An energy chain brings two leads from a stacker's frame up over its moving mast stage and down to the fork carriage. We need the pulley at the top, 400 a year.

The chain is plastic, 57 wide and 15 thick, and may not bend tighter than a radius of 38, measured at its middle. Its two runs hang with their middles 52 in front of and 52 behind the pulley's axis. The pulley turns on a fixed, blackened steel pin of 24.98 diameter; the pin's length will follow your width. The stage's top plate is 75 above the axis.

Springs keep up to 75 N of pull in the chain, and with its own weight the pin sees about 200 N. The chain runs at 50 mm/s past the pulley. Nobody will grease it, and it must not let the chain climb out when the truck jolts.

The chain's middle must run at a radius of 52, and half its thickness is 7.5. The tread's radius is therefore 44.5, a diameter of 89. That keeps the chain well above its limit of 38.

The tread is 60 wide, which gives the 57 chain 1.5 a side. A 5 mm flange on each side makes 70 in all. The flanges are 112 across and stand 11.5 above the tread, so they hold three quarters of the chain's thickness when the truck jolts. They end 19 below the top plate.

The load is tiny: 200 N over 25 x 70 is 0.11 MPa, at about nine turns a minute. Acetal runs dry on the steel pin at that, so there are no bearings and there is nothing to grease. The plain 25.2 bore leaves 0.2 of play. At this quantity the pulley is turned from bar, which needs no mould.

The part in FreeCAD (millimetres):

```python
"""Cable pulley."""

import FreeCAD as App
import Part
from FreeCAD import Vector

CHAIN_R = 52
CARRIER_H = 15
PULLEY_W, PULLEY_D = 70, 2 * CHAIN_R - CARRIER_H
EDGE = 0.5


def groove(d, z, width):
    ring = Part.makeCylinder(d / 2, width, Vector(0, 0, z))
    return Part.makeCylinder(200, width, Vector(0, 0, z)).cut(ring)


PULLEY, PULLEY_BORE, PULLEY_TREAD = 112, 25.2, (PULLEY_D, 5, PULLEY_W - 10)

pulley = Part.makeCylinder(PULLEY / 2, PULLEY_W).cut(Part.makeCylinder(PULLEY_BORE / 2, PULLEY_W))
rims = [e for e in pulley.Edges if isinstance(e.Curve, Part.Circle)]
pulley = pulley.makeChamfer(EDGE, rims)
pulley = pulley.cut(groove(*PULLEY_TREAD))

result = pulley
Part.show(result)
```
